At the undriven end of a robot vacuum's brush, this plug joins the brush to its bearing. Distances are outward from the end of the brush core.

- Core: 20 mm in diameter with a 9.6 mm square bore. Four strips lie loose in slots that are open at the end; the plug must shut them in.
- Pin: steel, 3 × 12 mm, on the axis, ending at 7.5.
- Ball bearing: 3 × 10 × 4 mm, from 3.5 to 7.5. Only its inner ring, 5.2 mm across, may be touched.
- Bearing holder: its face is at 3.5.
- Hair winds toward the bearing and must be held back.
- Load: about 5 N across the axis at 1,200 rpm. No torque is taken here.
- 60,000 a year.

Hair is the main enemy here, so the plug begins with a disc 23.6 mm across and 2 mm thick. It stands 1.8 mm proud of the core all round, holds hair back from the bearing and closes the four slots.

Inward, a 9.55 mm square spigot 8 mm long fits the bore with 0.05 mm of play and is bonded there. Its taper and chamfered tip help it in.

The pin presses into a blind hole of 2.96 mm and sits 8 mm deep, two thirds of its length. The remaining 4 mm carry the bearing. A 5 mm boss, 1.5 mm high, brings the shoulder to the bearing at 3.5 mm and touches only the inner ring, while the disc stays 1.5 mm clear of the holder.

ABS bonds well to a core of the same plastic. The mould parts at the disc, so spigot and boss draw in opposite directions without side cores.

The part in build123d (millimetres):

```python
"""Idle plug. The end of the brush core is at z = 0 and z points into the core, so distances outward are negative here."""

from math import radians, tan
from build123d import *

THIN = 2.0
DRAFT = 1.0
DEEP = 0.55
CORE_BORE = 9.6
CUT = Mode.SUBTRACT
ALONG = {"z": Plane.XY, "x": Plane.YZ, "y": Plane.XZ}  # sketches read (x, y), (y, z) and (x, z)


def lean(height, angle=DEEP):
    return height * tan(radians(angle))


def circles(d, *places):
    with BuildSketch() as s:
        with Locations(*(places or [(0, 0)])):
            Circle(d / 2)
    return s.sketch


def rects(w, h, *places, r=0.0, angle=0.0):
    with BuildSketch() as s:
        with Locations(*(places or [(0, 0)])):
            RectangleRounded(w, h, r, rotation=angle) if r else Rectangle(w, h, rotation=angle)
    return s.sketch


def prism(sketch, a, b, draft=0.0, axis="z"):
    """The sketch, lying at a on the axis, extruded to b; it narrows toward b by the draft."""
    start, end = (-a, -b) if axis == "y" else (a, b)
    solids = []
    for face in sketch.faces():
        with BuildPart() as p:
            extrude(face if face.normal_at().Z > 0 else -face, amount=abs(b - a), taper=draft)
        solids.append(ALONG[axis].offset(start) * (p.part if end > start else p.part.mirror(Plane.XY)))
    return Part([solid for part in solids for solid in part.solids()])


def pad(sketch, a, b, draft=DRAFT, axis="z"):
    add(prism(sketch, a, b, draft, axis))


def pocket(sketch, a, b, draft=DRAFT, axis="z"):
    add(prism(sketch, a, b, draft, axis), mode=CUT)


def holes(d, places, a, b, axis="z"):
    pocket(circles(d, *places), a, b, 0, axis)


def plug_body():
    """A hair shield and a square spigot that is bonded into the core."""
    side = CORE_BORE - 0.05
    pad(circles(23.6), -THIN, 0, 0)
    pad(rects(side, side), 0, 7.4, DEEP)
    pad(rects(side - 2 * lean(7.4), side - 2 * lean(7.4)), 7.4, 8, 30)


with BuildPart() as p:
    plug_body()
    pad(circles(5), -THIN, -THIN - 1.5)
    pocket(rects(CORE_BORE - 3.6, CORE_BORE - 3.6), 8, 6)
    holes(2.96, [(0, 0)], -THIN - 1.5, 4.5)

result = p.part
```
